- Job: closes one end of the rectangular base frame of a hand-pushed welding cart.
- Neighbours: two side rails, 50.8 mm square, with their outer faces 760 mm apart. Their ends are cut at 45° to meet this part.
- At the rear, two handle posts, 38.1 mm square, stand on its top face, 266 mm to each side of the middle.
- At the front, two cabinet posts, also 38.1 mm square, carry the cabinet and the welding arm. They stand across the mitred corners, 359 mm to each side of the middle and mostly over the castor pads.
- Castor pads are welded under both corners.
- Load: a push on the handle makes each handle post twist the rail by 200 N m. Each handle post also brings about 110 N of equipment weight.
- Indoor workshop, with dust and splashes.
- The same part must serve front and rear: 600 a year.

The weight comes down close to the castors, so twist governs, and that calls for a closed section. I take S235 square tube, 50.8 x 3.175 mm, which matches the side rails face to face. Each post's 200 N m goes to the nearer corner and gives a shear stress of 200,000 / (2 x 47.6² x 3.175) = 14 MPa, so the wall has ample reserve for welding and knocks.

The tube is sawn to 760 mm over its long side, with a 45° mitre at each end. The mitres close the tube at the corners, so it needs no end caps and leaves no open end to collect dirt. There are no holes. The posts and pads are welded to plain walls, and one part fits both ends of the frame.

The model, in FreeCAD:

```python
"""End rail, drawn upright: its length runs along z, with z = 0 at the middle; its top and bottom faces look along y."""

import FreeCAD as App
import Part
from FreeCAD import Vector

WIDTH = 760
RAIL, RAIL_WALL = 50.8, 3.175
TUBE_R = 4


def rounded_bar(size, radius, long):
    bar = Part.makeBox(size, size, long, Vector(-size / 2, -size / 2, -long / 2))
    return bar.makeFillet(radius, [e for e in bar.Edges if abs(e.Length - long) < 1e-6])


def square_tube(size, wall, long):
    outer = rounded_bar(size, TUBE_R, long)
    inner = rounded_bar(size - 2 * wall, TUBE_R - wall, long)
    return outer.cut(inner)


def mitre(tube, long):
    """Both ends at 45 degrees; the long side faces +x."""
    middle = (long - RAIL) / 2
    outline = Part.makePolygon([
        Vector(-RAIL, -RAIL, -middle + RAIL),
        Vector(RAIL, -RAIL, -middle - RAIL),
        Vector(RAIL, -RAIL, middle + RAIL),
        Vector(-RAIL, -RAIL, middle - RAIL),
        Vector(-RAIL, -RAIL, -middle + RAIL),
    ])
    return tube.common(Part.Face(outline).extrude(Vector(0, 2 * RAIL, 0)))


rail = square_tube(RAIL, RAIL_WALL, WIDTH + 2)
rail = mitre(rail, WIDTH)

result = rail
Part.show(result)
```
